A UAV's camera hangs on a trailing arm that swings up at landing. The deck joins the arm's two side rails and carries the camera. Datum: y aft from the arm's pivot; x from its centreline.

- Rails: inner faces 63.6 mm apart, 3 mm thick, each with slots 18.2 × 3.2 mm at y 62 and 134.
- A spring presses down at (0, 57) with up to 15 N, through a seat with an 18 mm flange and an 8 mm stem.
- The camera hangs below on four soft damping balls at x ±24, y 108 and 160. Each has a 5 mm neck for a 3 mm plate, and a cap that is pulled through.
- Leads loop upward round (0, 134), up to the deck's own level.
- Make it light, as it moves with the camera.
- 600 are built each year.

I cut the deck from 3 mm birch plywood by laser, since the damping balls' necks ask for just that thickness. Four tabs enter the rails' slots and, once glued, make deck and rails one stiff channel.

The spring is the main load. The strip under it is 23 mm wide, or 14.8 beside the 8.2 mm hole for the seat's stem. Taken as a beam between the rails it sees 15 N × 63.6 / 4 = 240 N·mm, which is 11 MPa. That is low along the face grain, where thin birch plywood bears about 60 MPa, but across it three plies bear only about 10. So the face grain must run from rail to rail, and the parts are laid out that way on the sheet for cutting.

The rest can go. A window of 48 × 40 mm round the camera's axis gives the leads their loop, and one of 48 × 32 mm ahead of it saves weight. Both have 8 mm corner radii. A 13 mm cross strip stays between them for the front pair of 5 mm holes, and the deck runs 5.5 mm past the rear pair.

The model, in CadQuery:

```python
"""Arm deck. Between the rails: it carries the spring's seat and the camera's damping balls."""

import cadquery as cq

PLY = 3
PLAY = 0.2
BALL_AT = (0, 339, 57)
PIVOT = (205, 117)
ARM_TABS = [62, 134]
HANGER_X = 35
SPRING_AT = 57
SPRING_SEAT = (18, 1.5, 13, 4, 8)  # flange, its thickness, spigot, its length, stem
DAMPER = (11, 8)
DAMPER_NECK = 5
GIMBAL_MOUNTS = (24, 26)
TAB = 18


def corners(x, y):
    return [(a * x, b * y) for a, b in ((1, 1), (-1, 1), (-1, -1), (1, -1))]


def window(wide, high, radius):
    return cq.Workplane("XY").box(wide, high, PLY, centered=(True, True, False)).edges("|Z").fillet(radius)


ARM_HALF, ARM_REACH = HANGER_X - PLAY - PLY, BALL_AT[1] - PIVOT[0]  # inner face of the rails; from the pivot to the pan axis
ARM_END = ARM_REACH + GIMBAL_MOUNTS[1] + DAMPER[0] / 2

front = SPRING_AT - SPRING_SEAT[0] / 2 - 2

result = (
    cq.Workplane("XY")
    .moveTo(0, (front + ARM_END) / 2)
    .rect(2 * ARM_HALF, ARM_END - front)
    .extrude(PLY)
    .pushPoints([(s * ARM_HALF, y) for s in (1, -1) for y in ARM_TABS])
    .rect(2 * PLY, TAB)
    .extrude(PLY)
    .pushPoints([(0, SPRING_AT)])
    .circle((SPRING_SEAT[4] + PLAY) / 2)
    .cutBlind(PLY)
    .pushPoints([(x, ARM_REACH + y) for x, y in corners(*GIMBAL_MOUNTS)])
    .circle(DAMPER_NECK / 2)
    .cutBlind(PLY)
    .cut(window(48, 40, 8).translate((0, ARM_REACH, 0)))
    .cut(window(48, 32, 8).translate((0, SPRING_AT + 28, 0)))
)
```
